Under a spraying drone's tank, a short neck lets the liquid out. This cap closes it and passes the liquid on to a hose tee.

- Neck, measured from its rim: 38 mm outside, 24 mm bore, 18 mm long. Two turns of thread with 30° flanks, 4 mm pitch, 42 mm over the crest. The middle of the ridge runs from 5 to 13 mm; it is 0.9 mm wide at the crest and 3.2 mm at the foot, so it reaches from 3.4 to 14.6 mm.
- A flat gasket, 38.6 mm outside, is squeezed to 1.6 mm on the rim. A filter's lip, 25.6 mm wide, lies inside it.
- Tee: G1/4 male thread, 7 mm long, on the neck's axis, screwed in from below.
- It is opened by a wet, gloved hand to clean the filter.
- Pressure is only the liquid's own head. Crop chemicals, 0 to 40 °C.
- Our moulds have no unscrewing cores. 2,000 a year.

Polypropylene resists the chemicals and moulds well. The thread is 2 mm deep, too deep to strip off a plain core, and an unscrewing one isn't to be had. So the cap is moulded with a smooth bore, and thread and run-out groove are turned in afterwards, which is bearable at 2,000 a year.

The bore is 39.2 mm, 0.6 mm clear of the neck all round, so grit doesn't jam it. The skirt is 16 mm deep and ends short of the neck's root. It has a little over 2 mm of wall behind the thread, and twelve ribs outside for a gloved hand.

The end wall is 3.5 mm thick, too little for the tee's 7 mm of thread. A 20 mm boss adds 4 mm, so the G1/4 port has 7.5 mm. Its hole is moulded at 11.5 mm, then drilled and tapped.

The part in CadQuery (millimetres):

```python
"""Outlet cap, drawn upside down: +z points down, away from the tank, and z = 0 lies 1.6 mm below the neck's rim."""

import math
import cadquery as cq

DRAFT = 0.6  # degrees, on mouldings
THREAD_FLANK = 30  # degrees, on the tank's threads
NECK_PITCH, NECK_TURNS, NECK_TOP, NECK_RIDGE, NECK_PLAY = 4, 2, 5, 2, 0.6  # the neck's thread; the play holds on the radius and between the flanks
OUTLET_D = 38
CAP_WALL = 3.5
CAP_SKIRT = 2.4
CAP_RIB_D = 2
CAP_THREAD_L, CAP_TURNS, RELIEF_FROM, RELIEF_W = 18, 5, 0.5, 6
DRAIN_H = 16
DRAIN_RIBS = 12
DRAIN_PORT = 13.16
DRAIN_BOSS = (20, 4)
DRAIN_CORE = 11.5  # as moulded, for the tap drill
NECK_GASKET_SET = 1.6


def tan(angle):
    return math.tan(math.radians(angle))


def turned(profile):
    """A solid of revolution about z, from the corners (radius, z) of its half section."""
    return cq.Workplane("XZ").polyline(profile).close().revolve(360, (0, 0, 0), (0, 1, 0))


def cone(bottom_r, top_r, height, z=0):
    """A cone about z, standing on the height z."""
    return cq.Solid.makeCone(bottom_r, top_r, height, cq.Vector(0, 0, z), cq.Vector(0, 0, 1))


def grip(diameter, bottom, top, ribs, rib_d):
    """A ribbed round to turn by hand, which narrows upward by the draft."""
    taper = (top - bottom) * tan(DRAFT)
    rib = cone(rib_d / 2, rib_d / 2 - taper, top - bottom, bottom)
    rib_ring = (
        cq.Workplane("XY")
        .polarArray(diameter / 2 - rib_d / 8, 180 / ribs, 360, ribs)
        .eachpoint(lambda loc: rib.moved(loc))
    )
    return (
        cq.Workplane(obj=cone(diameter / 2, diameter / 2 - taper, top - bottom, bottom))
        .union(rib_ring)
        .intersect(turned([(0, bottom), (diameter, bottom), (diameter / 2 + rib_d, top - 2 * rib_d), (diameter / 2 - rib_d, top), (0, top)]))
    )


def ridge(root, crest, land, pitch, start, turns, flank=THREAD_FLANK):
    """A thread's ridge or groove, right-handed from a height on +x. It stands on the radius root, outside or inside."""
    sunk = root + math.copysign(0.3, root - crest)
    base = land + 2 * abs(crest - sunk) * tan(flank)
    path = cq.Wire.makeHelix(pitch, pitch, root)
    turn = (
        cq.Workplane("XZ")
        .polyline([(sunk, -base / 2), (crest, -land / 2), (crest, land / 2), (sunk, base / 2)])
        .close()
        .sweep(path, isFrenet=True)
    )
    return [turn.translate((0, 0, start + n * pitch)) for n in range(turns)]


def thread_relief(bore, groove):
    """The groove into which an inside thread runs out, under a shoulder at z = 0; its chamfer takes the feather off the last ridge."""
    radius, end = groove + 0.1, -RELIEF_FROM - RELIEF_W
    return turned([(0, -RELIEF_FROM), (0, end - radius + bore - 1), (bore - 1, end - radius + bore - 1), (radius, end), (radius, -RELIEF_FROM)])


NECK_LAND = (NECK_PITCH - NECK_PLAY) / 2 - (NECK_RIDGE - NECK_PLAY) * tan(THREAD_FLANK)
NECK_START = -NECK_TOP - NECK_TURNS * NECK_PITCH  # from the rim
GROOVE_TIP = round(NECK_LAND + NECK_PLAY * (1 - 2 * tan(THREAD_FLANK)), 1)
GROOVE_START = NECK_START - NECK_GASKET_SET - 2 * NECK_PITCH + NECK_PLAY / 3  # in a cap, which the gasket lifts against the ridge


def cap_radii(neck):
    """A cap's bore, the bottom of its thread, and its outside."""
    bore = neck / 2 + NECK_PLAY
    return bore, bore + NECK_RIDGE, bore + NECK_RIDGE + CAP_SKIRT


def screw_cap(neck, depth, ribs, threaded):
    """z = 0 is the face that bears on the gasket."""
    (bore, groove, outside), length = cap_radii(neck), min(depth, CAP_THREAD_L)
    mouth = [(groove + 0.2, -length)] + [(groove + 0.2 + (depth - length) * tan(2 * DRAFT), -depth)] * (depth > length)
    cap = grip(2 * outside, -depth, CAP_WALL, ribs, CAP_RIB_D)
    cap = cap.cut(turned([(0, 0), (bore, 0), (bore + length * tan(DRAFT), NECK_RIDGE - length), *mouth, (0, -depth)]))
    if threaded:
        cap = cap.cut(thread_relief(bore, groove))  # too deep to strip off a core, relief and thread are turned into the moulding
        for turn in ridge(bore, groove, GROOVE_TIP, NECK_PITCH, GROOVE_START, CAP_TURNS):
            cap = cap.cut(turn)
    return cap


threaded = True

cap = (
    screw_cap(OUTLET_D, DRAIN_H, DRAIN_RIBS, threaded)
    .union(cq.Workplane(obj=cone(DRAIN_BOSS[0] / 2 + 0.2, DRAIN_BOSS[0] / 2, DRAIN_BOSS[1], CAP_WALL)))
    .cut(cq.Workplane(obj=cone(DRAIN_CORE / 2, DRAIN_CORE / 2 - DRAIN_H / 2 * tan(DRAFT), DRAIN_H / 2)))
)
if threaded:
    cap = cap.cut(cq.Workplane("XY").circle(DRAIN_PORT / 2).extrude(DRAIN_H / 2))

result = cap
```
